A robot arm shows its state by a coloured band round the domed cap of its shoulder. LEDs at the edge of a round board shine outward, and this part is the band that people see.

Heights are from the shelf on which both band and board lie.

- The board is 99.6 mm across and 1.6 mm thick. The band must centre itself on it.
- The dome's top begins at a height of 4 mm and rests on the band. Screws through the board hold the top down, so the band carries only light pressure.
- The outside must carry on the dome's curve: about 124 × 121 mm at the shelf, and 117 × 113 mm at the top.
- The light should look even, with no bright dots.
- Knocks, wiping, splashes (IP54).
- 500 a year.

Even light and knocks together point to diffusing polycarbonate. The outside follows a dome that is not quite round, so turning is out. Moulding gives the shape directly and repeats it.

The ring is a plain slice of the dome, 4 mm high. Its bore tapers from about 100.2 mm at the shelf to 100.0 mm at the top, which lets it leave the mould. Over the 99.6 mm board that leaves about 0.3 mm a side, so the board's edge centres the ring.

The light crosses 10 to 12 mm of plastic at the bottom and 6 to 8 mm at the top, which spreads the separate LEDs. I give it no screw holes or clips, because they would show as shadows. It is bedded in sealant between the two flat faces.

CAD program (FreeCAD, mm):

```python
"""Light ring."""

import math
import FreeCAD as App
import Part
from FreeCAD import Vector

SHOULDER_HEIGHT = 210  # above the foot
J1_SEAM = 97  # above the foot
J2_SEAM = 115  # left of J1
SHOULDER_R = 81
LIGHT_RING = (33, 37)  # above the shoulder cap's rim
LIGHT_BORE = 100


def ease(t):
    t = min(max(t, 0), 1)
    return t * t * (3 - 2 * t)


def filleted(a, b, share):
    """Two bars run into each other; a and b are the gaps to them in run-outs of the fillet, which fades with its share."""
    return max(share, min(a, b)) - math.hypot(max(share - a, 0), max(share - b, 0))


def toward(ahead, aside):
    """How squarely a round bar's face looks at the other bar."""
    return max(ahead, 0) / math.hypot(ahead, aside, 1)


def corner_form(ball, crown, leg_z, leg_y):
    """A ball with one leg along Z and one along Y. A leg is (radius, length over which the ball fades into it, run-out of the fillet); crown: 2 is a true ball."""
    def form(x, y, z):
        dome = (max(-y, 0) ** crown + max(-z, 0) ** crown) ** (1 / crown)
        a = math.hypot(x, max(y, 0), dome) - ball - (leg_z[0] - ball) * ease(z / leg_z[1])
        b = math.hypot(x, max(z, 0), dome) - ball - (leg_y[0] - ball) * ease(y / leg_y[1])
        return filleted(a / leg_y[2], b / leg_z[2], toward(y, x) * toward(z, x))
    return form


def reach(form, start, way, far=170):
    """Where a line from inside a form comes out."""
    near, step = 0, 4
    while form(*(start + way * (near + step))) < 0 and near < far:
        near += step
    for _ in range(16):
        step /= 2
        if form(*(start + way * (near + step))) < 0:
            near += step
    return start + way * near


def section(form, pivot, angle, count=32):
    """Half the outline on a plane through X that leaves the pivot (y, z) at an angle: 0 toward -Z, 90 toward -Y."""
    way = Vector(0, -math.sin(math.radians(angle)), -math.cos(math.radians(angle)))
    start = min((Vector(0, *pivot) + way * s for s in range(20, 200, 4)), key=lambda p: form(*p))
    middle = (reach(form, start, way) + reach(form, start, way * -1)) * 0.5
    # the curve runs on past both ends of the half, so that it crosses the plane of symmetry squarely
    steps = range(-count // 4, 3 * count // 4 + 1)
    turns = [2 * math.pi * k / count for k in steps]
    points = [reach(form, middle, Vector(math.sin(t), 0, 0) - way * math.cos(t)) for t in turns]
    curve = Part.BSplineCurve()
    curve.interpolate(Points=points, Parameters=[float(k) for k in steps])
    curve.segment(0.0, count / 2)
    return curve.toShape()


def fan(z_end, y_end, count=25):
    """Sections round a corner, from one leg's end to the other's."""
    return tuple(((y_end + 5, z_end + 5), 90 * k / (count - 1)) for k in range(count))


def lofted(form, sections):
    """The two halves of a link's skin. It runs on past the seams."""
    halves = [Part.Wire([section(form, pivot, angle)]) for pivot, angle in sections]
    side = Part.makeLoft(halves, False, False, False, 8).Faces[0]
    return [side, side.mirror(Vector(0, 0, 0), Vector(1, 0, 0))]


SHOULDER_LEG = SHOULDER_HEIGHT - J1_SEAM
shoulder_form = corner_form(SHOULDER_R, 2.2, (SHOULDER_R, 100, 31), (SHOULDER_R, 100, 33))
SHOULDER_SKIN = (shoulder_form, fan(SHOULDER_LEG, J2_SEAM))


def slanted(angle, offset):
    """A plane through X whose normal rises at an angle from +Y."""
    normal = Vector(0, math.cos(math.radians(angle)), math.sin(math.radians(angle)))
    return App.Placement(normal * offset, App.Rotation(Vector(1, 0, 0), angle - 90))


SHOULDER_CAP = slanted(225, 21)


def on_cap(skin, plane):
    """The skin, with the cap's plane as XY."""
    to_plane = plane.inverse().toMatrix()
    return [face.transformed(to_plane) for face in lofted(*skin)]


def light_bore():
    height = LIGHT_RING[1] - LIGHT_RING[0] + 2
    return Part.makeCone(LIGHT_BORE / 2 + 0.1, LIGHT_BORE / 2, height, Vector(0, 0, LIGHT_RING[0] - 1))


def make_light_ring():
    """A diffusing ring; it centres on the light board's edge and is bedded in sealant between the cap's shelf and the dome's top. Z = 0 is the cap's rim, 33 mm below the shelf."""
    size = 140
    slab = Part.makeBox(size, size, LIGHT_RING[1] - LIGHT_RING[0], Vector(-size / 2, -size / 2, LIGHT_RING[0]))
    slab = slab.cut(light_bore())
    # the skin parts the slab into the ring and a larger frame round it
    pieces, _ = slab.generalFuse(on_cap(SHOULDER_SKIN, SHOULDER_CAP))
    return min(pieces.Solids, key=lambda s: s.Volume)


result = make_light_ring()
Part.show(result)
```
